On the kneading shaft of a massage chair a slanted hub sits each side of the gearmotor. Something has to hold each hub at its distance; that is this part, 4,000 a year.

The shaft is a 12.7 mm hexagon, 14.66 mm across corners. Measured from the middle of the gearmotor, the motor's output sleeve ends at 25.2 mm with a flat face 20 mm across. The hub's flat inner face must stand at 42.5 mm; it is a slanting cut through a 25 mm journal, 25 × 26.2 mm and 3.3 mm off the shaft's axis, so its nearest edge is 9.8 mm from that axis. An M6 screw in the shaft's end clamps the whole stack with up to 9 kN. The part turns with the shaft at 40 rpm and passes no torque of its own.

This is a plain distance sleeve, so it is sawn from standard tube: S235, 19.05 mm outside with a 1.9 mm wall. Turning it from bar would add work and gain nothing.

The length is 42.5 − 25.2 = 17.3 mm. The 15.25 mm bore clears the hexagon's corners by 0.3 mm a side, which also keeps the sleeve nearly central. The outside, 9.5 mm in radius, stays within the 20 mm output face and the hub's nearest edge at 9.8 mm, so the whole ring bears once its ends are faced.

Under the clamp the wall carries 9,000/(π × 17.15 × 1.9) = 88 MPa, well below the 235 MPa yield.

A saw can leave an end 0.1 mm out of square, and the clamp shortens the sleeve by only 88/210,000 × 17.3 = 0.007 mm. Sawn ends would bear on one side, bed down and loosen the stack. So the sleeve is sawn a little long, and both ends are faced in the lathe to 17.3 mm, parallel within 0.01 mm, which is less than the 2 × 0.007 = 0.014 mm that the clamp can close across the ring. Tumbling then takes off the burrs, which would bed down too. Zinc plating protects the cut ends.

The part in CadQuery (millimetres):

```python
"""Hub spacer. z = 0 is its end on the motor's output, 25.2 from the middle of the gearmotor; z runs outward along the shaft."""

import cadquery as cq

TUBE_WALL = 1.9
GEARBOX_HALF = 22
HUB_AT = 53
HUB_ENDS = (-10.5, 13.5)
HUB_SPACER_D = 19.05
SPIGOT_HIGH = 3
KNEAD_OUTPUT_HALF = GEARBOX_HALF + SPIGOT_HIGH + 0.2

bore = HUB_SPACER_D - 2 * TUBE_WALL
d = HUB_SPACER_D
high = HUB_AT + HUB_ENDS[0] - KNEAD_OUTPUT_HALF

result = cq.Workplane("XY").circle(d / 2).circle(bore / 2).extrude(high)
```
